- Turns a servo's rotation into the pull of a rod that frees a glider's tow hook.
- Datum: 0.1 mm above the foot of the servo's spline, on its axis. The bearing boss ends 0.6 mm below.
- Spline: 24 teeth, 5.8 mm over the tips and 5.25 at the roots, 3.7 mm high, its top 3.6 mm up.
- Retaining screw: 2.6 × 8 mm, head 5.4 mm across and 1.7 mm high.
- Rod's clevis: pin 1.5 mm, leaves 3.1 mm apart, centred 5.1 mm up.
- Motion: 45° each way. The rod must move at least 25 mm, with about 1 mm lost to play elsewhere; some hooks need less.
- Load: 0.59 N m at stall, which is up to 40 N in the rod at the stroke's end.
- Damp air; 2,000 a year.

Radius comes first. A hole at 22 mm moves the rod 2 × 22 × sin 45° = 31 mm. At 19 mm it would be 26.9, with little left after play. Holes at 13, 16 and 19 mm serve hooks with a shorter stroke; in the inner one the clevis can't swing the full 45°.

Glass-filled nylon lets the spline be moulded in. Spread over 24 teeth, 0.59 N m presses them with about 11 MPa, lead-ins deducted. The socket is 0.03 mm tight, so the horn is pressed on without play.

The arm is 2.4 mm thick, 0.35 mm clear of each clevis leaf. At 40 N the pin bears 40 / (1.5 × 2.4) = 11 MPa. The arm tapers from a 6.5 mm radius at the hub to 4 mm at the tip.

Round the screw a pad rises 1.4 mm and ramps down to the arm. Its 9 mm recess sinks the screw's head below the pad's top and leaves 1.4 mm of floor under it.

The model, in build123d:

```python
"""Horn. The arm points along +y."""

import math
from build123d import *

DRAFT = 1
SPLINE_D, SPLINE_ROOT, SPLINE_TEETH, SPLINE_TOP, SPLINE_GRIP = 5.8, 5.25, 24, 43.6, 0.03
HORN_Z, HORN_HUB_D = 40, 8.8
ARM_Z, ARM_T, ARM_ROOT_R, ARM_TIP_R = 3.9, 2.4, 6.5, 4
HORN_HOLES, HORN_HOLE_D = (13, 16, 19, 22), 1.55
PAD_H, PAD_SLOPE, PAD_FOOT, PAD_END = 1.4, 23, 8, 6.4
RECESS_D, RECESS_Z, RECESS_FOOT, HORN_SCREW_HOLE = 9, 5, 0.8, 2.8
DIMPLE_AT, DIMPLE_D, DIMPLE_DEPTH = 10.7, 2.2, 0.15
BASE = (Align.CENTER, Align.CENTER, Align.MIN)


def polar(r, angle):
    return r * math.cos(angle), r * math.sin(angle)


def up(z):
    return Plane.XY.offset(z)


def down(z):
    """A sketch plane that extrudes downward; its y is mirrored."""
    return Plane((0, 0, z), x_dir=(1, 0, 0), z_dir=(0, 0, -1))


def drafted(sketch, height, angle):
    """An extrusion whose sides lean in by the angle."""
    solids = []
    for face in sketch.faces():
        with BuildPart() as part:
            extrude(face, height)
            draft([f for f in part.faces() if abs(f.normal_at().Z) < 0.5], Plane(face), angle)
        solids.append(part.part)
    return solids


def discs(plane, d, *places):
    with BuildSketch(plane) as sketch:
        with Locations(*(places or [(0, 0)])):
            Circle(d / 2)
    return sketch.sketch


def serrated(plane, grip=0):
    """The output spline."""
    step, tip, root = 2 * math.pi / SPLINE_TEETH, (SPLINE_D - grip) / 2, (SPLINE_ROOT - grip) / 2
    with BuildSketch(plane) as sketch:
        Polygon(*[polar(r, (k + f) * step) for k in range(SPLINE_TEETH) for r, f in ((root, -0.4), (tip, -0.1), (tip, 0.1), (root, 0.4))], align=None)
    return sketch.sketch


reach, face = HORN_HOLES[-1], ARM_Z + ARM_T
touch = math.asin((ARM_ROOT_R - ARM_TIP_R) / reach)
(x0, y0), (x1, y1) = polar(ARM_ROOT_R, touch), polar(ARM_TIP_R, touch)
with BuildPart() as horn:
    with BuildSketch(up(ARM_Z)):
        with BuildLine():
            ThreePointArc((-x0, y0), (0, -ARM_ROOT_R), (x0, y0))
            Line((x0, y0), (x1, reach + y1))
            ThreePointArc((x1, reach + y1), (0, reach + ARM_TIP_R), (-x1, reach + y1))
            Line((-x1, reach + y1), (-x0, y0))
        make_face()
    extrude(amount=ARM_T, taper=DRAFT)
    # Raised pad round the screw, which ramps down to the arm
    extrude(horn.faces().sort_by(Axis.Z)[-1], PAD_H, taper=PAD_SLOPE)
    with BuildSketch(Plane.YZ):
        Polygon((PAD_FOOT, face), (2 * reach, face), (2 * reach, face + 2 * PAD_H), (2 * PAD_END - PAD_FOOT, face + 2 * PAD_H), align=None)
    extrude(amount=reach, both=True, mode=Mode.SUBTRACT)
    add(drafted(discs(down(ARM_Z), HORN_HUB_D), ARM_Z, DRAFT))
    extrude(serrated(up(0), SPLINE_GRIP), SPLINE_TOP - HORN_Z, mode=Mode.SUBTRACT)
    Cone(SPLINE_D / 2 + 0.15, SPLINE_D / 2 - 0.35, 0.5, align=BASE, mode=Mode.SUBTRACT)
    add(drafted(discs(down(face + PAD_H), RECESS_D), face + PAD_H - RECESS_Z, 3), mode=Mode.SUBTRACT)
    chamfer(horn.edges().filter_by_position(Axis.Z, RECESS_Z - 0.01, RECESS_Z + 0.01).filter_by(GeomType.CIRCLE), RECESS_FOOT)
    Hole(HORN_SCREW_HOLE / 2)
    with Locations(*[(0, r) for r in HORN_HOLES]):
        Hole(HORN_HOLE_D / 2)
    extrude(discs(up(face), DIMPLE_D, (0, DIMPLE_AT)), -DIMPLE_DEPTH, mode=Mode.SUBTRACT)

result = horn.part
```
